Front wall of a robot's chest frame, 100 a year. It ties the inner frame pieces together and lets the battery out forwards. When the robot is caught by its shoulders, the wall carries about 0.9 kN downwards.

x is from the middle, z from the floor; all positions are on both sides. It lies on the frame's front edges, 38 mm ahead of the centre.

- M5: (54, 992.5), (78, 992.5), (40, 1371), (108, 1371)
- M4: (140, 1288), (140, 1342), and x = 88.5 at z = 1030, 1106, 1182, 1258
- 4 mm dowels: (66, 992.5), (140, 1298), (140, 1320), (74, 1371), (88.5, 1086), (88.5, 1162)
- 2.9 mm screws of the covers, which pass through: (78, 1030), (115, 1176), (118, 1256)
- M4 screws of the belly camera, which pass through: (47.5, 1028)
- M3 threads for cable clips: (108, 1350)
- 16 mm hole for the camera cable's bush: (-70, 1052), on the robot's right only

The battery is 164 wide and 206 high, its foot at z = 1074; its M5 screws are at (97, 1132) and (97, 1240). The waist drive, 106 mm across, stands on the centre line up to z = 1057.5, on a 110 mm round plate.

Covers limit the half width to 108 at z = 1030, 126 at 1170 and 153 at 1310.

Everything here lies in one plane, so it's a flat sheet: 5 mm 6061, cut by laser. The laser can't hold dowel fits or make threads, so the small holes are finished in a drilling jig.

The battery window is 166 × 208 mm, 1 mm larger all round. Its screws go into M5 threads in the sheet beside it, so the pack comes out with the frame left together.

At the bottom the waist drive pokes through. At 38 mm from the centre its 106 mm body is 74 mm wide, so the notch is 80 mm wide and runs up to z = 1064. It opens to 90 mm at the foot for the round plate.

That leaves a strip of only 9 mm between notch and window. The load runs down the sides instead, where at least 25 mm of sheet remains beside the window: 0.9 kN over two sides is a few MPa. A second window and further holes serve covers, camera and cables.

The model, in build123d:

```python
"""Front frame plate. The battery slides out through it, once the chest shell is off."""

import math
from collections import namedtuple
from build123d import *

X, Y, Z = Vector(1, 0, 0), Vector(0, 1, 0), Vector(0, 0, 1)
WAIST_Z = 986
Thread = namedtuple("Thread", "pitch clear sink head")
METRIC = {2.5: Thread(0.45, 2.9, 5.2, 4.5), 3: Thread(0.5, 3.4, 6.2, 5.5), 4: Thread(0.7, 4.5, 7.5, 7), 5: Thread(0.8, 5.5, 9.5, 8.5),
          6: Thread(1, 6.6, 11, 10), 8: Thread(1.25, 9, 15, 13), 10: Thread(1.5, 11, 18, 16)}
Driver = namedtuple("Driver", "name pad d screws mouth phases thermistor lead")
LEG_DRIVER = Driver("Leg driver board", "Leg heat pad", 76, ((-14, -30), (-14, 30), (20, -26), (20, 26)), 33,
                    {"A": (-28, -15), "B": (-31, 0), "C": (-28, 15)}, (-4, 33), 3)
Stack = namedtuple("Stack", "family face race hub back shoulder cap ring gear iron iron_end turns housing shield end "
                            "bearing rear shaft_bore tie tie_length lip pin driver")
LEG_STACK = Stack("Leg", 1.5, 4, 7, 17, 11.5, 19, 22, 35, 39, 54, 3, 59, 61.5, 71.5, "6802", 52.2, 8, 3, 35, 6, (4, 16), LEG_DRIVER)
CHEST_Y, CHEST_T, DECK_Z = 38, 5, (1366, 1376)
CHEST_SCREWS = ((5, 54, WAIST_Z + 6.5), (5, 78, WAIST_Z + 6.5), (4, 140, 1288), (4, 140, 1342), (5, 40, 1371), (5, 108, 1371))  # thread, x, z
CHEST_PIN, CHEST_PINS = (4, 12), ((66, WAIST_Z + 6.5), (140, 1298), (140, 1320), (74, 1371))
SIDE_X = 88.5
SIDE_SCREWS, SIDE_PINS = (1030, 1106, 1182, 1258), (1086, 1162)
CHEST_POSTS = ((115, 1176), (118, 1256))
BELLY_POSTS = ((78, 1030),)
BATTERY = (164, 80, 206)
BATTERY_Z = 1074
BATTERY_SCREWS = ((97, 1132), (97, 1240))
BELLY_CAMERA_Z = 1028
BELLY_CAMERA_X = 47.5
CAMERA_WAY = (70, 1052)
ARM_CABLE = 5
Clip = namedtuple("Clip", "seat cable spacer")  # the seat's origin is its tapped hole, and x points to the loop
SHOULDER_CLIP = Clip(Plane((108, -CHEST_Y, 1350), Z, Y), ARM_CABLE, 0)
SKETCH_PLANES = {"x": Plane.YZ, "y": Plane.XZ, "z": Plane.XY}
WAYS = {"x": X, "y": Y, "z": Z}


def pairs(points):
    """Each point and its mirror image across the first coordinate."""
    return [(s * p[0], *p[1:]) for p in points for s in (1, -1)]


def belt(*wheels):
    """The face inside a belt that runs anticlockwise round circles (u, v, r); a negative r is a hollow corner."""
    normals, edges = [], []
    for a, b in zip(wheels, wheels[1:] + wheels[:1]):
        normals.append(math.atan2(b[1] - a[1], b[0] - a[0]) - math.acos(round((a[2] - b[2]) / math.dist(a[:2], b[:2]), 12)))
    on = lambda w, t: Vector(w[0] + w[2] * math.cos(t), w[1] + w[2] * math.sin(t))
    for k, w in enumerate(wheels):
        t0, t1 = normals[k - 1], normals[k]
        if w[2]:
            turn = (t1 - t0) % math.tau - (math.tau if w[2] < 0 else 0)
            edges.append(Edge.make_three_point_arc(on(w, t0), on(w, t0 + turn / 2), on(w, t1)))
        a, b = on(w, t1), on(wheels[(k + 1) % len(wheels)], t1)
        if (b - a).length > 1e-6:
            edges.append(Edge.make_line(a, b))
    return Face(Wire(edges))


def outline(*corners, r=0):
    """A polygon through (u, v) or (u, v, radius) with rounded corners."""
    if sum(a[0] * b[1] - a[1] * b[0] for a, b in zip(corners, corners[1:] + corners[:1])) < 0:
        corners = corners[::-1]
    wheels = []
    for k, c in enumerate(corners):
        p, radius = Vector(c[:2]), c[2] if len(c) > 2 else r
        a, b = ((Vector(corners[j % len(corners)][:2]) - p).normalized() for j in (k - 1, k + 1))
        centre = p + (a + b).normalized() * (radius / math.sin(math.acos(a.dot(b)) / 2))
        wheels.append((centre.X, centre.Y, math.copysign(radius, b.cross(a).Z)))
    return belt(*wheels)


def symmetric(*corners, r=0):
    """An outline from its half on the side of positive u."""
    return outline(*corners, *((-c[0], *c[1:]) for c in corners[::-1]), r=r)


def rect(u0, v0, u1, v1, r=0):
    return outline((u0, v0), (u1, v0), (u1, v1), (u0, v1), r=r)


def pad(axis, a, b, *faces, mode=Mode.ADD):
    """Extrudes sketches along an axis from a to b; their u and v are the other two axes in the order x, y, z."""
    extrude([Pos(WAYS[axis] * a) * (SKETCH_PLANES[axis] * f) for f in faces], b - a, dir=WAYS[axis], mode=mode)


def pocket(axis, a, b, *faces):
    pad(axis, a, b, *faces, mode=Mode.SUBTRACT)


def rod(at, way, d, length):
    return Solid.make_cylinder(d / 2, length, Plane(Vector(at), z_dir=Vector(way)))


def holes(points, way, d, depth):
    add([rod(p, way, d, depth) for p in points], mode=Mode.SUBTRACT)


def flat_spots(*clips):
    return [(clip.seat.origin.X, clip.seat.origin.Z) for clip in clips]


def side_spots(heights):
    return [(SIDE_X, z) for z in heights]


def chest_plate(windows, extra):
    """In the flat: u is x, v the height over the sole. extra: (diameter, points) of further holes."""
    low = WAIST_Z + LEG_STACK.face
    with BuildPart() as plate:
        pad("z", 0, CHEST_T, symmetric((40, 1064, 10), (40, low + 18, 4), (45, low + 12, 4), (45, low, 2), (88, low, 4), (110, 1080, 60), (124, 1170, 100),
                                       (128, 1250, 40), (146, 1280, 8), (146, 1348, 6), (118, DECK_Z[1], 6)))
        pocket("z", 0, CHEST_T, *windows)
        for d, points in [*((METRIC[m].clear, [(x, z)]) for m, x, z in CHEST_SCREWS), (CHEST_PIN[0], [*CHEST_PINS, *side_spots(SIDE_PINS)]),
                          (METRIC[4].clear, side_spots(SIDE_SCREWS)), *extra]:
            holes([(x, z, 0) for x, z in pairs(points)], Z, d, CHEST_T)
    return plate.part


w, _, h = BATTERY
with BuildPart() as plate:
    add(chest_plate([rect(-w / 2 - 1, BATTERY_Z - 1, w / 2 + 1, BATTERY_Z + h + 1, 9), rect(-44, 1300, 44, 1352, 12)],
                    [(METRIC[3].clear, CHEST_POSTS + BELLY_POSTS), (METRIC[4].clear, [(BELLY_CAMERA_X, BELLY_CAMERA_Z)]), (5, BATTERY_SCREWS),
                     (28, [(84, 1326)]), (3, flat_spots(SHOULDER_CLIP))]))
    holes([(-CAMERA_WAY[0], CAMERA_WAY[1], 0)], Z, 16, CHEST_T)

result = plate.part
```
